The two larger passive pivots on each robot run on pairs of taper roller bearings. Design the end washer that holds the outer bearing's inner ring on its shaft; we need 600 a year.

Datum is that ring's back face. The ring has a 30 mm bore with a 0.6 mm corner, and its face is about 38.7 across. The shaft ends 0.5 mm short of it, and shims of 20 x 28 fill the gap and set the preload. An M10 screw with a 16 mm head goes into the shaft's end, tightened to about 20 kN. Axial load from the bearings stays below 2 kN. A cap encloses it all, with a 41 mm bore and 15.5 mm of depth from the datum for washer and screw head (10 high). It runs in grease.

The washer must press on the bearing ring and the shims together, so its face has to be flat and clear of burrs. Turning from bar gives that, with 0.5 mm chamfers on every edge.

At 38 mm diameter it covers the ring's face without reaching the rollers' side, and leaves 1.5 mm to the cap all round. The contact on the ring is about 311 mm², so 2 kN gives only 6 MPa. The screw head is the harder case. It presses about 5 mm inside the middle of the shims, so the washer bends: 20,000 x 5 / 2π = 15,900 N mm, on a plastic section of 13.5 x 4² / 4 = 54 mm³, is 295 MPa. That is beyond plain mild steel, hence C45, and the screw shouldn't be tightened further.

It is 4 mm thick, which leaves 1.5 mm above the screw head inside the cap. The bore is 11 for the M10 screw. A black finish is enough in grease.

CAD program (build123d, mm):

```python
"""Hub washer."""

import math
from collections import namedtuple
from build123d import *

CLEAR = {3: 3.4, 4: 4.5, 5: 5.5, 6: 6.6, 8: 9, 10: 11, 12: 13.5, 16: 17.5}
Pivot = namedtuple("Pivot", "bore outside width cone cup collar seal length boss pcd cap_screw cap_t end_screw washer washer_t")
HUB = Pivot(30, 55, 17, 17, 13, 35, 52, 62, 86, 70, 5, 5, 10, 38, 4)  # bearings 32006 to ISO 355


def outline(corners, r=0, inset=0):
    """A polygon with round corners; a corner (x, y, r) has its own radius. inset moves every side inward."""
    points = [Vector(*c[:2]) for c in corners]
    sense = math.copysign(1, sum(a.cross(b).Z for a, b in zip(points, points[1:] + points[:1])))
    turns = []
    for k, p in enumerate(points):
        a, b = (p - points[k - 1]).normalized(), (points[(k + 1) % len(points)] - p).normalized()
        turn = math.atan2(a.cross(b).Z, a.dot(b))
        inward = Vector(0, 0, sense).cross(a + b).normalized()
        p = p + inward * (inset / math.cos(turn / 2))
        radius = corners[k][2] if len(corners[k]) > 2 else r
        if radius:
            convex = math.copysign(1, turn * sense)
            radius = max(radius - convex * inset, 1)
            leg = radius * abs(math.tan(turn / 2))
            turns.append([p - a * leg, p + inward * (convex * radius * (1 / math.cos(turn / 2) - 1)), p + b * leg])
        else:
            turns.append([p])
    edges = []
    for here, after in zip(turns, turns[1:] + turns[:1]):
        edges += [Edge.make_three_point_arc(*here)] if len(here) == 3 else []
        edges.append(Edge.make_line(here[-1], after[0]))
    return Wire(edges)


def revolved(profile):
    return Solid.revolve(Face(Plane.XZ.location * outline(profile)), 360, Axis.Z)


class Turned(BasePartObject):
    """A profile (r, z) revolved about z."""

    def __init__(self, profile, mode=Mode.ADD):
        super().__init__(revolved(profile), mode=mode)


def rod_profile(steps, c=0.5):
    """The outside (r, z) of steps (d, from, to), with every outer edge chamfered."""
    points = []
    for k, (d, z0, z1) in enumerate(steps):
        before, after = (steps[n][0] / 2 if 0 <= n < len(steps) else 0 for n in (k - 1, k + 1))
        points += [(max(d / 2 - c, before), z0), (d / 2, z0 + c)] if before < d / 2 else [(d / 2, z0)]
        points += [(d / 2, z1 - c), (max(d / 2 - c, after), z1)] if after < d / 2 else [(d / 2, z1)]
    return list(dict.fromkeys(points))


class Stepped(Turned):
    """A turned body from steps (d, from, to), with a chamfered bore if it has one."""

    def __init__(self, steps, bore=0, c=0.5):
        side, r = rod_profile(steps, c), bore / 2
        z0, z1 = side[0][1], side[-1][1]
        super().__init__(side + ([(r + c, z1), (r, z1 - c), (r, z0 + c), (r + c, z0)] if bore else [(0, z1), (0, z0)]))


def washer_sizes(p):
    return [(p.washer, 0, p.washer_t)], CLEAR[p.end_screw]


def ring(steps, bore):
    with BuildPart() as part:
        Stepped(steps, bore)
    return part.part


result = ring(*washer_sizes(HUB))
```
